A 55.94 mm hardened steel ball carries the corner of a roof. Its weight rests in a lower seat; your part is the ring above, which keeps the ball down when wind lifts the roof with 12 kN. It must also let the ball turn.

Datum: the ball's centre. The lower seat ends at z = 0. Both seats sit in a 70 mm bore that is open at the top, z = 20, where a flat plate with a 65 mm hole is screwed down on your part.

The ball's stud rises through the ring. Its neck is 30 mm thick at z = 23 and widens to 42 mm at z = 58. It leans up to 29.7° from the axis, when it tilts 27.7° sideways and 11.1° fore and aft at once, and must not touch. The joint is greased and lies under a rubber boot. We need three a year.

The ring has to reach over the ball far enough to hold it, and stay open enough for a stud that leans 29.7°. These two pull against each other.

The spherical cup is 56 mm and holds the ball from its equator up to z = 11, where the opening is 51.5 mm. The ring of contact seen from above is π/4 × (56² − 51.5²) = 380 mm², so 12 kN gives 32 MPa, which bronze takes at these slow movements.

From z = 11 the mouth opens as a cone to 63 mm at the top. With the stud at 29.7° its upper edge still clears the steel, but only by 0.7 mm. The plate clamps the rim that is left, from 65 to 70 mm.

It is turned from phosphor bronze, outside and cup in one chucking, so the cup is central in the bore. The outside is 69.96 mm, a sliding fit, with a 1 mm chamfer at the lower edge to start it.

CAD program (CadQuery, mm):

```python
"""Upper seat."""

import math
import cadquery as cq

SLIP = 0.04
HUB_Z = (-44, 20)
BALL = 56
SEAT_D = 70
SEAT_LIP = 11
SEAT_MOUTH = 63


def ball_width(z):
    return 2 * math.sqrt((BALL / 2) ** 2 - z**2)


seat_r = (SEAT_D - SLIP) / 2

result = (
    cq.Workplane("XZ")
    .moveTo(BALL / 2, 0)
    .lineTo(seat_r - 1, 0)
    .lineTo(seat_r, 1)
    .lineTo(seat_r, HUB_Z[1])
    .lineTo(SEAT_MOUTH / 2, HUB_Z[1])
    .lineTo(ball_width(SEAT_LIP) / 2, SEAT_LIP)
    .threePointArc((ball_width(SEAT_LIP / 2) / 2, SEAT_LIP / 2), (BALL / 2, 0))
    .close()
    .revolve(360, (0, 0, 0), (0, 1, 0))
)
```
